A wooden toy of about 100 g runs on two of these wheels. Distances along the axle are from the face against which the hub sits.

- The axle's centre line must be 37.5 mm above the floor.
- Hub: a flat plastic flange, 26 mm in diameter and 1.5 mm thick, with 2.5 mm holes on an 11.5 mm circle.
- Screws: two self-tapping ones, 2.3 x 7 mm with flat ends, put in through the flange by a child. They may stand out on the far side.
- The 2 mm axle ends at the datum face. The wheel must stop it there.
- Room outward: 12 mm, screws included.
- Loads: 16 N on the rim at any angle; 0.027 N m from the hub.
- Hard indoor floors; no tyre is wanted.
- Yearly number: 40,000.

A flat hub and a light load need no more than a disc, laser-cut from 2.5 mm plywood. The axle's height gives its diameter, 75 mm. There is no centre hole: the axle's end stops on bare wood, so the wheel's position needs no setting.

Two 1.8 mm pilot holes lie on the 11.5 mm circle. After the flange, 5.5 mm of screw remains. It cuts thread through the full 2.5 mm of wood and stands out by 3 mm, with a flat end. Drive torque puts 27 / 11.5 = 2.3 N on each screw.

Six slots between 52 and 66 mm diameter give the look of spokes, each 6.5 mm wide. The rim outside them is 4.5 mm deep. With 16 N midway between two spokes, its bending moment is about 16 x 27 / 8 = 54 N mm, which makes 6 MPa.

The part in FreeCAD (millimetres):

```python
"""Wheel."""

import FreeCAD as App
import Part
from FreeCAD import Vector

PLY = 2.5  # three-ply basswood, ordered sanded to this thickness
WHEEL_D = 75
RIM_INSIDE_D = 66
DISC_D = 52
SPOKES = 6
SPOKE_W = 6.5
SCREW_CIRCLE_D = 11.5
SCREW_PILOT = 1.8

wheel = Part.makeCylinder(WHEEL_D / 2, PLY)

# slots between the spokes
slots = Part.makeCylinder(RIM_INSIDE_D / 2, PLY).cut(Part.makeCylinder(DISC_D / 2, PLY))
spoke = Part.makeBox(WHEEL_D / 2, SPOKE_W, PLY, Vector(0, -SPOKE_W / 2, 0))
for i in range(SPOKES):
    slots = slots.cut(spoke.rotated(Vector(0, 0, 0), Vector(0, 0, 1), i * 360 / SPOKES))
wheel = wheel.cut(slots)

for x in (-SCREW_CIRCLE_D / 2, SCREW_CIRCLE_D / 2):
    wheel = wheel.cut(Part.makeCylinder(SCREW_PILOT / 2, PLY, Vector(x, 0, 0)))

result = wheel
Part.show(result)
```
